- Closes the top bay of a switchgear cabinet and carries its nameplate.
- Datum: x to the right from the hinge axis, y back from the door's face, z from mid-height.
- Hinge: two 5 mm pins at x 0, y 10, through the door's top and bottom edges.
- Neighbours: the next cabinet's door ends at x -12.5; a narrow door starts at x 480; the door below ends at z -152.5; the cabinet's top is at z 150.
- Frame front at y 25, with a foam strip pressed to 5 mm at the latch side.
- Latch: 16 mm thread with 14 mm flats, at x 450, z 0.
- Stay: a 5 mm pin in the bottom edge, at x 90, y 12. It pulls with 730 N when the open door is pushed.
- Nameplate: M3 screws at 150 left and right, and 26 above and below, of x 233.75, z 0.
- Earth stud: M5 x 12, welded to the door's back at x 40, z -30.
- Must open past 90°. 400 a year.

The hinge pins and the stay pass through the door's edges, so the door is a pan: 2 mm DC01, laser cut, with 20 mm flanges on all sides. Their edges end at y 20, where they press the foam to its 5 mm.

The face is 482.5 x 295, from x -7.5 to 475, which keeps 5 mm to the doors beside and below. The corner by the hinge decides whether it can open. Bent with an outside radius of 4, it sweeps 11 mm about the pin and passes the next cabinet's door at 12.5.

Hinge and stay holes are 5.3. The stay's 730 N bears on 5 x 2 mm of flange: 73 MPa.

The latch hole has two flats, so the latch can't turn in it. Four M3 threads are tapped straight into the sheet; 2 mm gives four turns, enough for a nameplate.

Powder coating comes last, after the earth stud is welded on. The stud, with its flange, and the four M3 threads are masked: powder would insulate the earth wire's lug and clog the threads.

The model, in build123d:

```python
"""Top door, without its earth stud.

The model's origin is the middle of the door's face: x to the right, y up, z toward the operator. The hinge axis is at x -233.75, z -10.
The constants count x from the cabinet's middle and heights from the floor; only NAMEPLATE_SCREWS counts both from the middle of the door's face."""

from build123d import *

WIDTH = 600
BODY_H = 2350
PLINTH_H = 130
TOP = PLINTH_H + BODY_H
PLATE_T = 2  # doors, walls, shelves and mounting plates
GAP = 5
DOOR_EDGE = (WIDTH - GAP) / 2  # the doors keep the same gap to the next section's, and swing clear of them
DOOR_RIGHT = 185
DOOR_W = DOOR_EDGE + DOOR_RIGHT
DOOR_X = DOOR_W / 2 - DOOR_EDGE
DOOR_FLANGE = 20
SILL_TOP = PLINTH_H + 40
BAYS = {"top": (2180, TOP), "metering": (1380, 2180), "unit 1": (1070, 1370), "unit 2": (770, 1070), "unit 3": (370, 770),
        "bottom": (SILL_TOP, 370), "wireway": (SILL_TOP, TOP)}  # from seam to seam
LATCH_EDGE = 25
LATCH_X = DOOR_RIGHT - LATCH_EDGE
LATCH_D, LATCH_FLATS = 16, 14
HINGE_IN = 10  # the pin, from the section's side and the door's face
HINGE_X = WIDTH / 2 - HINGE_IN
PIN_HOLE = 5.3
STAY_PIN = Vector(-200, 12)
NAMEPLATE_SCREWS = [(-150, 0), (150, 0), (0, 26), (0, -26)]
CUT = Mode.SUBTRACT


def holes(d, points, axis="z", reach=4):
    """Holes along an axis, which reach so far to each side of their points."""
    with Locations(*points):
        Cylinder(d / 2, 2 * reach, rotation={"x": (0, 90, 0), "y": (90, 0, 0), "z": (0, 0, 0)}[axis], mode=CUT)


def prism(sketch, z0, z1, mode=Mode.ADD, draft=0):
    """A sketch extruded from z0 to z1; with draft it narrows on the way."""
    extrude(Pos(0, 0, z0) * sketch, amount=z1 - z0, taper=draft, mode=mode)


def oblong(w, h, r=0, at=((0, 0),)):
    with BuildSketch() as outline:
        with Locations(*at):
            RectangleRounded(w, h, r) if r else Rectangle(w, h)
    return outline.sketch


def folded(line, t, r=None):
    """The section of a strip t thick, folded along its middle line with inside radius r (one thickness if left out)."""
    r, points = r or t, [Vector(*p) for p in line]
    ways = [(b - a).normalized() for a, b in zip(points, points[1:])]
    normals = [Vector(-w.Y, w.X) for w in ways]
    mitres = [normals[0], *((a + b) / (1 + a.dot(b)) for a, b in zip(normals, normals[1:])), normals[-1]]
    left, right = ([p + m * side * t / 2 for p, m in zip(points, mitres)] for side in (1, -1))
    with BuildSketch() as section:
        Polygon(*right, *left[::-1], align=None)
        for k in range(1, len(points) - 1):
            inner, outer = (left, right) if ways[k - 1].cross(ways[k]).Z > 0 else (right, left)
            fillet(section.vertices().sort_by_distance(inner[k])[0], r)
            fillet(section.vertices().sort_by_distance(outer[k])[0], r + t)
    return section.sketch


def pan(w, h, t, flanges, plane=Plane.XY, radii=None):
    """A sheet w x h over its folds, its face on the plane and its metal behind it.
    flanges: outside heights at +x, +y, -x and -y, folded back (negative: forward). radii: inside each fold (t if left out)."""
    sides, radii = [(w / 2, h / 2), (h / 2, w / 2)] * 2, radii or [t] * 4
    flat = [half - (r + t) * bool(f) for (half, _), f, r in zip(sides, flanges, radii)]
    extrude(plane * oblong(flat[0] + flat[2], flat[1] + flat[3], at=[((flat[0] - flat[2]) / 2, (flat[1] - flat[3]) / 2)]), amount=-t)
    for k, ((half, across), height, r) in enumerate(zip(sides, flanges, radii)):
        if not height:
            continue
        turned = plane.location * Rot(0, 0, 90 * k)
        tip = -height if height > 0 else -height - t
        section = folded([(half - r - 2 * t, -t / 2), (half - t / 2, -t / 2), (half - t / 2, tip)], t, r)
        extrude(turned * (Plane.XZ.offset(-flat[(k + 1) % 4]) * section), amount=flat[(k + 1) % 4] + flat[k - 1])
        if height > 0:  # the leg runs on past the corner relief, to 0.3 from its neighbour
            ends = [across - t - 0.3 if flanges[j] > 0 else flat[j] for j in ((k + 1) % 4, k - 1)]
            leg, relief = oblong(t, sum(ends), at=[(half - t / 2, (ends[0] - ends[1]) / 2)]), max(radii) + t
            extrude(turned * Pos(0, 0, -relief) * leg, amount=relief - height)


def latch_hole(at):
    with BuildSketch() as outline:
        with Locations(*at):
            Circle(LATCH_D / 2 + 0.15)
        add(oblong(LATCH_D + 2, LATCH_FLATS + 0.3, at=at), mode=Mode.INTERSECT)
    return outline.sketch


def door_pan(pitch, latches=(0,), stay=STAY_PIN):
    pan(DOOR_W, pitch - GAP, PLATE_T, [DOOR_FLANGE] * 4)
    prism(latch_hole([(LATCH_X - DOOR_X, y) for y in latches]), -4, 4, CUT)
    holes(PIN_HOLE, [(-HINGE_X - DOOR_X, side * (pitch - GAP) / 2, -HINGE_IN) for side in (-1, 1)], "y")
    holes(PIN_HOLE, [(stay.X - DOOR_X, (GAP - pitch) / 2, -stay.Y)], "y")


def pitch_of(door):
    return BAYS[door][1] - BAYS[door][0]


with BuildPart() as door:
    door_pan(pitch_of("top"))
    holes(3, NAMEPLATE_SCREWS)

result = door.part
```
